The operator opens a drone's pesticide tank many times a day, in wet gloves, and nothing may leak in flight. Datum: the foot of the filler neck; heights run up.

- The neck is 18 mm high. It has a male trapezoidal thread, 94 x 5, up to 12 mm; above that it is plain, 89.8 mm across, with a bore of 82 mm.
- A closed-cell foam gasket, 90.8 x 82 x 3 mm, seals on the neck's rim. It must stay in the cap when that is off.
- A push-in rubber vent valve fits an 8 mm hole and has a 20 mm head. It lets air in as the tank empties.
- The tank's wall lies at the datum and must not be touched.
- No pressure beyond the liquid's own; sun, rain and pesticides.
- 300 a year for three years, so tooling must stay simple.

Turning this from solid would waste a thick bar of polypropylene, while a mould with an unscrewing core is too dear for 900 caps. So I mould it with a plain bore and cut the thread on a lathe.

The skirt starts 2 mm above the tank. Its thread matches the 5 mm pitch and is free after 11 mm of travel, a little over two turns. A relief above the thread lets the tool run out and clears the neck.

The roof is 2.5 mm thick and closes 2 mm above the rim, which squeezes the 3 mm gasket by a third. The bore narrows to 90 mm at the roof, so the 90.8 mm gasket wedges in and stays there.

For wet gloves the cap is large, about 102 mm across, with 36 upright ribs that taper toward the top to leave the mould. The 8 mm vent hole sits 26 mm off centre, so the valve's lip under the roof stays well inside the gasket.

The model, in CadQuery:

```python
"""Filler cap."""

import math
import cadquery as cq


def tan(degrees):
    return math.tan(math.radians(degrees))


THREAD_ANGLE = 30
NECK_H = 18
NECK_PITCH, NECK_TIP, NECK_ROOTS, NECK_THREAD, NECK_START, FILLER_BORE_R = 5, 2.1, (45, 47.3), 12, -4, 45.3  # trapezoidal 94 x 5: two turns take the cap off
FILLER_R, FILLER_WALL, FILLER_FROM, FILLER_RIBS, VENT_AT, VENT_HOLE = 50, 2.5, 2, 36, (20, -16), 8
FILLER_GAP = 2
GASKET_SEAT = 1
GASKET_SEAT_R = 45
FILLER_TOP = NECK_H + FILLER_GAP + FILLER_WALL
FILLER_RELIEF = (NECK_ROOTS[1] + 0.1, NECK_THREAD - 1, NECK_H + FILLER_GAP - GASKET_SEAT)


def lathe_section(outside):
    """Half section about z, from the outer line, with z rising."""
    inside = [(0, outside[-1][1]), (0, outside[0][1])]
    return cq.Workplane("XZ").polyline(outside + inside).close()


def thread_grooves(root, crest, start, pitch, tip, turns):
    """The turns of a trapezoidal thread's groove, right-handed."""
    mouth = tip + 2 * abs(crest - root) * tan(THREAD_ANGLE / 2)
    path = cq.Workplane(obj=cq.Wire.makeHelix(pitch, pitch, root))
    turn = (
        cq.Workplane("XZ")
        .polyline([(root, -tip / 2), (crest, -mouth / 2), (crest, mouth / 2), (root, tip / 2)])
        .close()
        .sweep(path, isFrenet=True)
        .rotate((0, 0, 0), (0, 0, 1), 90)
    )
    return [turn.translate((0, 0, start + n * pitch)) for n in range(turns)]


def filler_moulding():
    roof = FILLER_TOP - FILLER_WALL
    body = (
        lathe_section([(FILLER_R, FILLER_FROM), (FILLER_R - 0.4, FILLER_TOP + 0.8), (FILLER_R - 6, FILLER_TOP + 0.8), (FILLER_R - 9, FILLER_TOP)])
        .revolve(360, (0, 0, 0), (0, 1, 0))
        .edges(">Z")
        .edges(cq.selectors.RadiusNthSelector(-1))
        .fillet(3)
    )
    rib = cq.Solid.makeCone(1.7, 1.1, FILLER_TOP - FILLER_FROM - 4)
    ribs = (
        cq.Workplane("XY", origin=(0, 0, FILLER_FROM))
        .polarArray(FILLER_R - 0.7, 0, 360, FILLER_RIBS)
        .eachpoint(lambda loc: rib.moved(loc))
    )
    bore = lathe_section(
        [(FILLER_BORE_R + 1.2, FILLER_FROM), (FILLER_BORE_R, FILLER_FROM + 1.2), (GASKET_SEAT_R, roof)]
    ).revolve(360, (0, 0, 0), (0, 1, 0))
    vent = cq.Workplane("XY").center(*VENT_AT).circle(VENT_HOLE / 2).extrude(FILLER_TOP + 1)
    return body.union(ribs).cut(bore).cut(vent)


relief_r, low, high = FILLER_RELIEF
relief = lathe_section(
    [(FILLER_BORE_R, FILLER_FROM), (FILLER_BORE_R, low), (relief_r, low), (relief_r, high)]
).revolve(360, (0, 0, 0), (0, 1, 0))
cap = filler_moulding().cut(relief)
for groove in thread_grooves(NECK_ROOTS[1], FILLER_BORE_R - 0.3, NECK_START, NECK_PITCH, NECK_TIP, 4):
    cap = cap.cut(groove)

result = cap
```
